When someone pushes work with the tailstock, the feed screw pushes back. This cap closes the rear of the body, guides the screw and takes that push: 500 N normally, 2.6 kN at worst.

Measure from the body's rear face, positive backwards. The body has an M30 x 1.5 thread, 12 mm deep, in a 50 mm square end. The screw has an 18 mm collar from -9.5 to -5.5, then a 12 mm journal to 10.25, where a 20 mm washer turns with it. The quill's end, 25.7 mm across, comes back to -10 when the screw pushes the centre out, so nothing of the cap may reach further in. A hardened washer, 12 x 18 x 1.2, lies behind the collar. A bronze bush, 12 x 16 x 12, is available for the journal. The handwheel is fitted outside, so the cap and screw go in together and must come out for service with common tools. Indoor use, 500 a year.

At 2.6 kN the loads are modest, so aluminium 6061-T6 turned from bar is enough. Seven millimetres of M30 thread enter the body, about 6 of them full; they shear at roughly 10 MPa. A relief behind the thread lets the 38 mm flange seat flat.

Inside, a 21 mm recess takes the screw's collar and ends at a shoulder, on which the hardened washer lies. The shoulder's hole is 13 mm, so the push spreads over 122 mm2, or 21 MPa. Without the washer, the turning collar would wear the aluminium.

The bush is pressed in from behind against the same shoulder and stops 0.5 mm below the outer face. The flange is 10 mm thick, which leaves 0.25 mm before the rotating washer; that is the screw's end float. Two 5 mm holes in the rim, opposite each other, take a hook spanner while the handwheel stays on.

The model, in FreeCAD:

```python
"""Rear cap. z runs backwards along the screw's axis; the body's rear face is at z = 120."""

import FreeCAD as App
import Part
from FreeCAD import Vector
from math import hypot, radians, tan

EDGE = 0.5  # broken edges and lead-ins
DRILL_POINT = tan(radians(20))  # height of a 140 degree point for each mm of radius
RELIEF_W = 3
RELIEF_DEPTH = 1.15
TAIL_L = 120
FEED_COLLAR_T = 4
FEED_COLLAR_Z = 110.5
THRUST_T = 1.2
BUSH_D = 16
BUSH_L = 12
BUSH_STOP_D = 13
REAR_CAP_D, REAR_CAP_T, REAR_CAP_THREAD, REAR_CAP_RECESS_D, REAR_CAP_Z = 38, 10, 30, 21, 110
SPANNER_HOLE_D, SPANNER_HOLE_L, SPANNER_HOLE_ANGLE = 5, 5, 90
FEED_JOURNAL_Z, BUSH_Z = FEED_COLLAR_Z + FEED_COLLAR_T, TAIL_L + REAR_CAP_T - BUSH_L - 0.5


def chamfered(*corners):
    """A half section from corners (r, z) or (r, z, chamfer)."""
    points = []
    for k, corner in enumerate(corners):
        if len(corner) == 2:
            points.append(corner)
            continue
        r, z, size = corner
        for other in (corners[k - 1], corners[(k + 1) % len(corners)]):
            share = size / hypot(other[0] - r, other[1] - z)
            points.append((r + (other[0] - r) * share, z + (other[1] - z) * share))
    return points


REAR_CAP = chamfered(
    (REAR_CAP_RECESS_D / 2, REAR_CAP_Z), (REAR_CAP_THREAD / 2, REAR_CAP_Z, 1), (REAR_CAP_THREAD / 2, TAIL_L - RELIEF_W), (REAR_CAP_THREAD / 2 - RELIEF_DEPTH, TAIL_L - RELIEF_W),
    (REAR_CAP_THREAD / 2 - RELIEF_DEPTH, TAIL_L), (REAR_CAP_D / 2, TAIL_L, EDGE), (REAR_CAP_D / 2, TAIL_L + REAR_CAP_T, 1), (BUSH_D / 2, TAIL_L + REAR_CAP_T, EDGE),
    (BUSH_D / 2, BUSH_Z), (BUSH_STOP_D / 2, BUSH_Z), (BUSH_STOP_D / 2, FEED_JOURNAL_Z + THRUST_T), (REAR_CAP_RECESS_D / 2, FEED_JOURNAL_Z + THRUST_T))


def half_section(points):
    corners = [Vector(r, 0, z) for r, z in points]
    return Part.Face(Part.makePolygon(corners + corners[:1]))


def drilled(d, depth):
    """A blind hole down from the origin, with the drill's point."""
    point = d / 2 * DRILL_POINT
    hole = Part.makeCylinder(d / 2, depth + 1, Vector(0, 0, -depth))  # starts 1 mm outside the part
    return hole.fuse(Part.makeCone(0, d / 2, point, Vector(0, 0, -depth - point)))


def radial(angle, r, z):
    """A place whose z points away from the axis."""
    turn = App.Placement(Vector(0, 0, 0), App.Rotation(Vector(0, 0, 1), angle))
    return turn * App.Placement(Vector(r, 0, z), App.Rotation(Vector(0, 1, 0), 90))


turned = half_section(REAR_CAP).revolve(Vector(0, 0, 0), Vector(0, 0, 1), 360)
cap = Part.makeSolid(turned.Shells[0])
for a in (0, 180):  # for a hook spanner
    place = radial(SPANNER_HOLE_ANGLE + a, REAR_CAP_D / 2, TAIL_L + REAR_CAP_T / 2)
    cap = cap.cut(drilled(SPANNER_HOLE_D, SPANNER_HOLE_L).transformed(place.toMatrix()))

result = cap
Part.show(result)
```
